On a lamp's 15.875 mm column, something must slide 37 mm and carry a push of 22 N from a clamp at its top to a bearing at its foot. Measured up from the foot, a 20 x 32 x 7 mm ball bearing is bonded on at 0 to 7 mm, and a clamp collar with a 20.66 mm bore grips from 134.4 to 139.4 mm. The push acts 33 mm off the axis.

A plastic liner goes into each end: 17.97 mm outside, 7 mm long, with a barb 18.6 mm across on the first 1.9 mm to enter. Outside, two more liners with 20.84 mm bores slide between 8 and 128 mm. The lamp runs dry indoors; ten pieces are needed a year.

The outside is itself a running surface, so I start from drawn 13/16 inch (20.64 mm) 6061-T6 tube, which gives the outer liners 0.2 mm of play without turning the whole length. Hard anodising protects it from wear. A 0.05 mm coat adds as much to the diameter, which leaves those liners 0.15 mm. It would also close the fits in the bearing and the collar, so the foot's 7 mm and the top 5 mm are masked, and the bore is plugged.

The foot is turned to 19.97 mm for 7 mm. This slips into the bearing, where it is bonded with retaining compound, and leaves a shoulder that stops against the inner ring. The shoulder is only 0.33 mm high and the ring's corner is rounded by 0.3 mm or more, so it sets the depth and the bond takes the push. The 17.3 mm bore clears the column by 0.7 mm a side, so only the liners touch. Each end has an 18 mm seat, 7 mm deep, with a groove 18.7 mm across at its bottom for the barb.

The thinnest wall, 0.63 mm, lies at the foot's groove. The push passes through it into the bond, and even the full 22 N on its 39 mm² gives only 0.6 MPa. The bond has nearly 400 mm² and sees less than 0.1 MPa, which a retaining compound holds easily. With the liners at the extreme ends, 132 mm apart, the offset push loads each with only 22 x 33 / 132 = 5.5 N.

The part in build123d (millimetres):

```python
"""Sleeve B."""

from math import acos, asin, atan2, cos, degrees, hypot, radians, sin, tan
from build123d import *

CUT = Mode.SUBTRACT


def polar(radius, angle):
    return radius * cos(radians(angle)), radius * sin(radians(angle))


STOWED, TASK, AMBIENT = 0, 170, 270  # degrees of the ring, clockwise from above
HEIGHT = {STOWED: 160, TASK: 340, AMBIENT: 400}  # of the light, in mm
TILT = {STOWED: -90, TASK: -60, AMBIENT: 30}  # degrees of the beam above level
RETAINER_GAP = 0.03  # on the diameter, between the turned foot and the bearing: a slip fit, bonded
SLIDE = 0.1
LEAD_IN = 0.3
SWIVEL_B = (20, 32, 7)  # 6804
BORE_R = 59
GROOVE_R = 65
LEAD = 9.8  # steepest groove, at its mean radius
RISE = radians((BORE_R + GROOVE_R) / 2) * tan(radians(LEAD))  # mm for each degree of the ring
SHOE_D = 6
SHOE_CROWN = 12  # radius of the sole, which spans the steps between printed layers
CROWN_LIFT = SHOE_CROWN * (hypot(1, RISE / radians(BORE_R)) - 1)  # it rides this much higher on the steepest ramp than on a flat
CARRIER_RISE = 7.6
SPIDER_LIP = 1.5
AXLE_Z = 295
ARM_L = 131
LIGHT_L, ON_FOOT = 37, 3.5  # the light lies this far along the beam from the head's pivot, and the foot raises it
ARM = {pose: degrees(asin((HEIGHT[pose] + ON_FOOT - polar(LIGHT_L, TILT[pose])[1] - AXLE_Z) / ARM_L)) for pose in HEIGHT}  # above level
CRANK_L, CRANK_AT, LEVER_L, LEVER_AT = 13.5, 102, 8, 82
MODULE = 1
TEETH = 40
PITCH_R = MODULE * TEETH / 2


def lever_pin(pose):
    """The rod's upper pin, from the axle."""
    (x, z), (dx, dz) = polar(ARM_L, ARM[pose]), polar(LEVER_L, LEVER_AT + TILT[pose] - TILT[TASK])
    return x + dx, z + dz


CRANK_PIN = polar(CRANK_L, CRANK_AT)
ROD_RUN = [b - a for a, b in zip(CRANK_PIN, lever_pin(TASK))]
ROD_L = hypot(*ROD_RUN)


def crank_turn(pose):
    """Degrees that the crank stands from TASK."""
    x, z = lever_pin(pose)
    return degrees(atan2(z, x) + acos((x * x + z * z + CRANK_L**2 - ROD_L**2) / (2 * hypot(x, z) * CRANK_L))) - CRANK_AT


STROKE_B = {pose: PITCH_R * radians(crank_turn(pose)) for pose in ARM}
FLANK_B = 29
SHOE_B_Z = FLANK_B + SHOE_D / 2 + CROWN_LIFT - STROKE_B[STOWED]
SPIDER_B_Z = SHOE_B_Z + CARRIER_RISE
SWIVEL_B_Z = SPIDER_B_Z + SPIDER_LIP
SLEEVE_B_D, SLEEVE_B_BORE, SLEEVE_B_TOP = 20.637, 17.3, 199.5  # 13/16 inch tube
LINER_L = 7
LINER_B_D = 18
BARB, BARB_GROOVE_W = 0.3, 2  # a liner snaps into a groove at the bottom of its seat


def half_section(*points):
    """A profile in (radius, z), to revolve."""
    with BuildSketch(Plane.XZ) as profile:
        Polygon(*points, align=None)
    return profile.sketch


def round_z(d, z0, z1, x=0, y=0, mode=Mode.ADD):
    with Locations((x, y, (z0 + z1) / 2)):
        Cylinder(d / 2, abs(z1 - z0), mode=mode)


def countersink(at, into, hole_d, mouth_d):
    """A 90 degree cone at a hole's mouth."""
    with Locations(Plane(at, z_dir=into)):
        Cone(mouth_d / 2, hole_d / 2, (mouth_d - hole_d) / 2, align=(Align.CENTER, Align.CENTER, Align.MIN), mode=CUT)


def lead_in(at, into, d):
    countersink(at, into, d - LEAD_IN, d + 2 * LEAD_IN)


SLEEVE_B_L = SLEEVE_B_TOP - SWIVEL_B_Z


def liner_seats(d, foot, top, sunk=0):
    for end, into, depth in ((foot, 1, LINER_L), (top, -1, LINER_L + sunk)):
        round_z(d, end, end + into * depth, mode=CUT)
        round_z(d + 2 * BARB + SLIDE, end + into * (depth - BARB_GROOVE_W), end + into * depth, mode=CUT)
        lead_in((0, 0, end), (0, 0, into), d)


r, seat = SLEEVE_B_D / 2, (SWIVEL_B[0] - RETAINER_GAP) / 2
with BuildPart() as sleeve:
    revolve(half_section((SLEEVE_B_BORE / 2, 0), (seat - LEAD_IN, 0), (seat, LEAD_IN), (seat, SWIVEL_B[2]), (r, SWIVEL_B[2]),
                         (r, SLEEVE_B_L - LEAD_IN), (r - LEAD_IN, SLEEVE_B_L), (SLEEVE_B_BORE / 2, SLEEVE_B_L)), Axis.Z)
    liner_seats(LINER_B_D, 0, SLEEVE_B_L)

result = sleeve.part
```
